The front door of a vending cabinet is a flat steel face, 1.5 mm thick and 880 mm wide, with corners of 50 mm outside radius. It needs a rim behind it. Please design the band that forms the rim across one end and round both corners. The same band serves top and bottom, so 2,400 a year.

Measured from the front of the face, the rim's rear edge must lie at 30 mm. There it presses on a hollow rubber seal 6 mm wide, whose outer edge is flush with the face's; the seal pushes back with about 60 N round the whole 4.9 m rim. Straight side bands of 1.5 mm steel butt against your ends and are cut to suit the length you choose. The outside must run flush with the face all round. The door is welded, ground and painted, and gets knocked in transport.

The band starts as a laser-cut strip of 1.5 mm DC01, 28.5 mm wide: 30 mm less the thickness of the face. Along its middle 770 mm it is about 36 mm wide, which leaves enough to fold a flange. The same sheet as the side bands makes the butt welds easy to grind flush.

Both corners are rolled to 48.5 mm inside, which gives the 50 mm outside radius of the face. Rolling suits so large a radius and needs no press tool. I end the legs 60 mm from the outer edge, so 10 mm of straight strip follows each bend. That puts the joint on a flat, where the side band meets it squarely.

The seal asks little: 60 N over 4.9 m is about 12 N per metre. A bare edge can take that without a return flange, but it can't take a knock. It stands 28.5 mm behind the face; if 57 mm of strip shares the bending, it starts to yield at 57 × 1.5² / 6 × 140 MPa / 28.5 = 105 N. So I fold a return flange 10 mm deep inwards along 770 mm of the straight between the bends, with its rear at 30 mm. That spreads a knock over more than twice the length, so along the flange the rim starts to yield only above 2 × 105 = 210 N. It also gives the seal's inner 3 mm a flat to press on, where a bare edge meets only the outer 1.5 mm. The flange is folded after the corners are rolled, by a punch that stands between the legs. A slot 2 mm wide and 4 mm deep at each end keeps the sheet from tearing; weld fills it before the door is ground. Hands also pull the door open by the rim's cut edges, which the laser leaves sharp. The flange's free edge and the bare rear edge round the corners are therefore broken by 0.3 mm before painting; edges that are welded stay square. The flange's two short ends are drawn square as well, since the slots beside them are still to be welded: file their edges by 0.3 mm after that. Neither end is handed, so one part fits top and bottom.

The part in FreeCAD (millimetres):

```python
"""Door end, drawn as the bottom one with its legs up: x from the door's middle, y rearwards from the back of the face (1.5 behind its front), z from the outer edge."""

import FreeCAD as App
import Part
from FreeCAD import Vector

WIDTH = 880
CORNER = 50
SHEET = 1.5
HALF = WIDTH / 2
PAN_LEG = 60  # the legs end this far from the band's outer edge
DOOR_DEPTH = 30
FLANGE = (770, 10)  # return flange between the bends: length, depth from the outer edge
SLOT = (2, 4)  # at each end of the flange, so that it folds without tearing: width, depth; filled with weld later
EDGE_BREAK = 0.3  # on the cut edges that a hand meets

rear, half = DOOR_DEPTH - SHEET, FLANGE[0] / 2
start, reach = rear - SLOT[1], half + SLOT[0]


def pan_block(inset):
    """A block as wide as the door less inset all round, with its two lower corners rounded."""
    block = Part.makeBox(WIDTH - 2 * inset, rear, PAN_LEG - inset, Vector(inset - HALF, 0, inset))
    corners = [e for e in block.Edges if abs(e.CenterOfMass.y - rear / 2) < 0.01 and abs(e.CenterOfMass.z - inset) < 0.01]
    return block.makeFillet(CORNER - inset, corners)


def flange_block(inset):
    """A block as long as the flange, inset from its outer faces, with the fold rounded."""
    block = Part.makeBox(FLANGE[0], SLOT[1] - inset, FLANGE[1] - inset, Vector(-half, start, inset))
    fold = [e for e in block.Edges if abs(e.CenterOfMass.y - (rear - inset)) < 0.01 and abs(e.CenterOfMass.z - inset) < 0.01 and abs(e.CenterOfMass.x) < 0.01]
    return block.makeFillet(2 * SHEET - inset, fold)


band = pan_block(0).cut(pan_block(SHEET))
band = band.makeChamfer(EDGE_BREAK, [e for e in band.Edges if e.CenterOfMass.y > rear - 0.01 and e.CenterOfMass.z < PAN_LEG - 1])  # the legs' ends stay square for welding

band = band.cut(Part.makeBox(2 * reach, SLOT[1], SHEET, Vector(-reach, start, 0)))  # makes room for the fold and its slots
band = band.fuse(flange_block(0).cut(flange_block(SHEET))).removeSplitter()
band = band.makeChamfer(EDGE_BREAK, [e for e in band.Edges if abs(e.CenterOfMass.z - FLANGE[1]) < 0.01 and e.Length > FLANGE[0] - 1])  # the flange's free edge

result = band
Part.show(result)
```
